This shaft takes 1.4 N m at up to 3,360 rpm from a motor's rotor into an 8:1 planetary stage with a fixed 84-tooth ring. Along it from the rotor end, an aluminium rotor plate grips 0 to 3.9 mm, and an M2.5 screw enters 4.5 mm to hold the plate, a 0.2 mm shim and the first bearing; bearings of 5 x 10 x 4 mm sit at 4.1 to 8.1 mm and 17.6 to 21.6 mm. Between them, from 8.5 to 15.5 mm, three planets of 37 teeth, module 0.4, 20°, shift 0.63 and tip 16 mm run 10.2 mm off the axis. Silicone sealant under the second bearing keeps the stage's grease in and grit out. The screw must clamp the first bearing only, and 3,000 shafts are made a year.

An 84-tooth ring and 8:1 leave 12 teeth for the sun. Their 4.2 mm root circle is smaller than the 5 mm bearing bores, so I let the teeth run the whole length. In the middle they stand at 5.9 mm; at both ends they are cut down to 4.995 mm. Their stubs are the journals, and at the rotor end also a ready-made spline for the plate.

The weakest section is the root circle round the M2.5 thread: 1.375 N m gives about 110 MPa in torsion there, modest for 16MnCr5. The shaft is turned, hobbed, carburised, and ground on both journals. A centre at each end keeps these operations on one axis, and the rear one is the mouth of the thread.

The shoulder at 8.1 mm takes the clamped bearing. The other stops at 17.5 mm, 0.1 mm short of the front bearing, so that one can float. The tooth gaps run on under it, and the sealant fills them.

The model, in CadQuery:

```python
"""Sun shaft."""

from math import acos, cos, degrees, pi, radians, sin, tan
import cadquery as cq

LEAD_IN = 0.3  # chamfer on the journal's rotor end
EDGE = 0.2  # broken edges
MAIN_W = 4
SMALL_BORE = 5
SMALL_W = 4
JOURNAL_D = SMALL_BORE - 0.005
SHOULDER_PLAY = 0.1  # the M2.5 screw clamps the bearing at the rotor end; the front one floats in its sealant
REAR_T, RING_H, FRONT_T = 5, 17, 3.5
BOSS_H = 2
HUB_RECESS_H = 1.7
REAR_FLOOR = 1.5
CAP_STANDS = 10.5
MODULE, PRESSURE_ANGLE, THINNING = 0.4, 20, 0.012
SUN_TEETH = 12
SUN_SHIFT = 0.5
SUN_TIP_D = 5.9
SUN_ROOT_D = MODULE * (SUN_TEETH - 2.5 + 2 * SUN_SHIFT)
PLANET_W = 7
PLANET_PLAY = 0.1
WASHER_T = 0.3
GEAR_ROOM = PLANET_W + 2 * (WASHER_T + PLANET_PLAY)
FRONT_CENTRE_D, REAR_CENTRE_D, SUN_THREAD_H = 2.4, 3.1, 5.5
FLANGE_PROUD = 2
SMALL_DEPTH = 2.6
MAIN_PROUD = 1.5
ROTOR_GAP = 2.3
HOLDER_M = 2.5
COLLAR_SUNK = 1
SUN_SETBACK = 0.5
Z_REAR = CAP_STANDS
Z_RING = Z_REAR + REAR_T
Z_FRONT = Z_RING + RING_H
Z_BOSS = Z_FRONT + FRONT_T + BOSS_H
Z_FACE = Z_BOSS + FLANGE_PROUD
Z_HUB_TOP = Z_FRONT + HUB_RECESS_H
Z_FLANGE = Z_HUB_TOP + MAIN_PROUD - MAIN_W
Z_GEARS = Z_FLANGE - GEAR_ROOM
Z_PLATE = Z_REAR + REAR_FLOOR + ROTOR_GAP
Z_SUN = Z_PLATE + COLLAR_SUNK + SUN_SETBACK
Z_SMALL = Z_FACE - SMALL_DEPTH - SMALL_W
Z_SHOULDER = Z_SMALL - SHOULDER_PLAY
SUN_L = Z_SMALL + SMALL_W - Z_SUN


def polar(r, angle):
    return r * cos(radians(angle)), r * sin(radians(angle))


def profile(*corners):
    """The (radius, z) outline of a turned piece, from corners (diameter, z) or (diameter, z, chamfer)."""
    places, outline = [cq.Vector(c[0] / 2, c[1]) for c in corners], []
    for k, corner in enumerate(corners):
        here, sides = places[k], (places[k - 1], places[(k + 1) % len(places)])
        outline += [here + (side - here).normalized() * corner[2] for side in sides] if len(corner) == 3 else [here]
    return [(p.x, p.y) for p in outline]


def half_tooth(teeth, shift, thinning, r):
    """Half the angle that an involute tooth covers at radius r; under the base circle its flank is radial."""
    pressure = radians(PRESSURE_ANGLE)
    roll = acos(min(1, MODULE * teeth / 2 * cos(pressure) / r))
    thickness = MODULE * (pi / 2 + 2 * shift * tan(pressure)) - thinning
    return degrees(thickness / (MODULE * teeth) + tan(pressure) - pressure - tan(roll) + roll)


def flank(teeth, shift, thinning, root_d, tip_d):
    """(radius, half angle) at five places from root to tip."""
    radii = [(root_d + (tip_d - root_d) * k / 4) / 2 for k in range(5)]
    return [(r, half_tooth(teeth, shift, thinning, r)) for r in radii]


def gear_outline(teeth, side):
    """A spur gear with a tooth on +x."""
    pitch, (root, at_root), (tip, _) = 360 / teeth, side[0], side[-1]
    outline = cq.Workplane("XY").moveTo(*polar(root, -at_root))
    for k in range(teeth):
        middle = pitch * k
        outline = (
            outline
            .spline([polar(r, middle - half) for r, half in side[1:]], includeCurrent=True)
            .threePointArc(polar(tip, middle), polar(tip, middle + side[-1][1]))
            .spline([polar(r, middle + half) for r, half in side[-2::-1]], includeCurrent=True)
            .threePointArc(polar(root, middle + pitch / 2), polar(root, middle + pitch - at_root))
        )
    return outline.close()


SUN_FLANK = flank(SUN_TEETH, SUN_SHIFT, THINNING, SUN_ROOT_D, SUN_TIP_D)
CENTRE_SLOPE = 1 / 2 / tan(radians(30))  # a 60 degree centre's depth for each mm across
SUN_PROFILE = profile(
    (0, SUN_THREAD_H), (HOLDER_M, SUN_THREAD_H), (HOLDER_M, (REAR_CENTRE_D - HOLDER_M) * CENTRE_SLOPE), (REAR_CENTRE_D, 0),
    (JOURNAL_D, 0, LEAD_IN), (JOURNAL_D, Z_GEARS - Z_SUN), (SUN_TIP_D, Z_GEARS - Z_SUN, EDGE / 2), (SUN_TIP_D, Z_SHOULDER - Z_SUN, EDGE / 2),
    (JOURNAL_D, Z_SHOULDER - Z_SUN), (JOURNAL_D, SUN_L, EDGE / 2), (FRONT_CENTRE_D, SUN_L), (0, SUN_L - FRONT_CENTRE_D * CENTRE_SLOPE))

# The teeth run from end to end: their stubs are the journals and the rotor plate's spline
# The rear end, at z = 0, is tapped for the M2.5 screw, and has the second centre at its mouth
turned = cq.Workplane("XZ").polyline(SUN_PROFILE).close().revolve(360, (0, 0, 0), (0, 1, 0))
sun = gear_outline(SUN_TEETH, SUN_FLANK).extrude(SUN_L).intersect(turned)

result = sun
```
